A drone's propeller has two hinged blades, and this is the lower half of the hub that holds them. A flat cap, 2.6 mm thick, closes it from above.

Datum: the motor's flat top and its axis. A 4 mm shaft stands 3 mm out of that face, between two M3 threads 12 mm apart. Long screws through cap and holder go into these.

The blades pivot 19 mm either side of the axis on shoulder screws, 4 mm in the shoulder with an M3 end 4 mm long. Each blade's root is 4 mm thick and 12 mm wide, with a round end centred on the pivot. With its washers and spring it needs 7.4 mm between holder and cap. Blades must fold at least 90° either way, then stop.

At 6,500 rpm each blade pulls outward with about 430 N. The propeller lifts 24 N and takes 0.45 N m. Balance matters. Please plan for 240 a year.

The outward pull of the blades sets the material, and the fold sets the shape. I mill the holder from 7075-T6 bar in one piece: a round-ended plate 54 x 16 x 4 mm with a block standing 7.4 mm high in the middle. The block keeps the cap at the right distance, so tightening the long screws cannot pinch the blades.

In plan the block is 23 x 14 mm with 2 mm corners. A straight blade's round end clears it by 1.5 mm. When folded, the blade's flank meets the corner at about 104°.

The pivot screws thread into the plate itself, M3 through its full 4 mm. Even if the plate took the whole pull without the cap's help, 430 N on the 52 mm² beside the thread is 8 MPa. The blade's middle lies 4.8 mm above the plate's, with a 0.8 mm washer between them, so the pull also bends the plate: 430 N x 4.8 mm on a section modulus of 13 x 4²/6 = 34.7 mm³ adds 60 MPa. The sum of 68 MPa is well under the roughly 500 MPa at which 7075-T6 yields.

A 4.1 mm hole centres the holder on the shaft, with 3.4 mm screw holes 6 mm either side. The symmetry helps balance.

The part in build123d (millimetres):

```python
"""Blade holder."""

from build123d import *

M3 = 3
M3_CLEAR = 3.4
PROP_HOLES = [(6, 0), (-6, 0)]  # the 12 mm propeller seat with its 4 mm pilot
PILOT_HOLE = 4.1
PIVOT_R = 19
HOLDER_W = 16
HOLDER_T = 4
HOLDER_BLOCK, HOLDER_BLOCK_R = (23, 14), 2
TANG_T = 4
WASHER_T = 0.8
WAVE_GAP = 1.8
HOLDER_GAP = TANG_T + 2 * WASHER_T + WAVE_GAP


def drill_through(points, d, plane=Plane.XY):
    with Locations(*[plane * Pos(*p) for p in points]):
        Cylinder(d / 2, 1000, mode=Mode.SUBTRACT)


def holder_outline():
    with BuildSketch() as sketch:
        SlotCenterToCenter(2 * PIVOT_R, HOLDER_W)
    return sketch.sketch


with BuildPart() as part:
    extrude(holder_outline(), HOLDER_T)
    with BuildSketch(Plane.XY.offset(HOLDER_T)):
        RectangleRounded(*HOLDER_BLOCK, HOLDER_BLOCK_R)
    extrude(amount=HOLDER_GAP)
    drill_through([(0, 0)], PILOT_HOLE)
    drill_through(PROP_HOLES, M3_CLEAR)
    drill_through([(PIVOT_R, 0), (-PIVOT_R, 0)], M3)

result = part.part
```
